Two track wheels hang on this rocking part, which lets a robot's belt follow 4 mm steps between solar modules. It turns on two flanged bushes of 14 mm outside diameter, takes two stub axles with 10 mm of M10 × 1 thread, 29 mm either side of the pivot and 17.7 mm below it, and must stop against a 6 mm pin 21 mm below the pivot that stands 8 mm out of the carrier plate behind. Its back runs 3 mm off that plate, the wheels' flanges begin 22 mm off it and their middles lie at 52 mm; one link may briefly carry 220 N, wet and gritty, and 800 are made a year.

A 4 mm step over 58 mm tilts the link by 4 degrees, so it needs a little more than that and a firm stop. A 10 mm hole round the 6 mm pin leaves 2 mm each way at 21 mm, or 5.5 degrees.

The hole is 8 mm deep, not through. The pin reaches 5 mm into it, and the floor keeps a loose pin from working out.

The link is 12 mm 6061-T6 plate. That holds the full 10 mm of axle thread and ends 15 mm off the carrier, 7 mm short of the wheels' flanges. The outline is drawn tight round 13 mm radii at the axles and 14 mm at the pivot, which leaves 8 and 7 mm of metal round the holes.

It is laser-cut. Bush seat and axle threads are then machined in one clamping, so that the wheels run parallel to the pivot.

The part in FreeCAD (millimetres):

```python
"""Bogie link."""

import math
import FreeCAD as App
import Part
from FreeCAD import Vector

AXLE_Z = 51
BELT_PITCH = 8
END_TEETH = 30
ROAD_TEETH = 20
END_PITCH_R, ROAD_PITCH_R = (n * BELT_PITCH / (2 * math.pi) for n in (END_TEETH, ROAD_TEETH))
ROAD_Z = AXLE_Z - END_PITCH_R + ROAD_PITCH_R
AXLE_THREAD = 10
BOGIE_Z = 56
BOGIE_HALF = 29
LINK_T = 12
ROCK_ARM = 21
ROCK_HOLE = 10
ROCK_DEEP = 8
BUSH_OD = 14


def tangent_outline(circles):
    """The outline drawn tight round circles (x, y, r), listed anticlockwise; r = 0 is a corner, and a circle with r < 0 presses in from outside."""
    runs = []
    for (x0, y0, r0), (x1, y1, r1) in zip(circles, circles[1:] + circles[:1]):
        out = math.atan2(y1 - y0, x1 - x0) - math.acos((r0 - r1) / math.hypot(x1 - x0, y1 - y0))
        normal = Vector(math.cos(out), math.sin(out), 0)
        runs.append((out, Vector(x0, y0, 0) + normal * r0, Vector(x1, y1, 0) + normal * r1))
    edges = []
    for (before, _, start), (after, end, onward), (x, y, r) in zip(runs[-1:] + runs, runs, circles):
        middle = before + (after - before) % (2 * math.pi) / 2 - math.pi * (r < 0)
        if r:
            halfway = Vector(x + r * math.cos(middle), y + r * math.sin(middle), 0)
            edges.append(Part.Arc(start, halfway, end).toShape())
        edges.append(Part.LineSegment(end, onward).toShape())
    return Part.Wire(edges)


def make_bogie_link():
    drop = ROAD_Z - BOGIE_Z
    outline = tangent_outline([(-BOGIE_HALF, drop, 13), (BOGIE_HALF, drop, 13), (0, 0, 14)])
    link = Part.Face(outline).extrude(Vector(0, 0, LINK_T))
    holes = [Part.makeCylinder(BUSH_OD / 2, LINK_T + 2, Vector(0, 0, -1))]  # H7
    for x in (-BOGIE_HALF, BOGIE_HALF):
        holes.append(Part.makeCylinder(AXLE_THREAD / 2, LINK_T + 2, Vector(x, drop, -1)))  # M10 x 1
    holes.append(Part.makeCylinder(ROCK_HOLE / 2, ROCK_DEEP, Vector(0, -ROCK_ARM, 0)))  # the stop pin stands in it, and its floor keeps the pin in
    for hole in holes:
        link = link.cut(hole)
    return link


result = make_bogie_link()
Part.show(result)
```
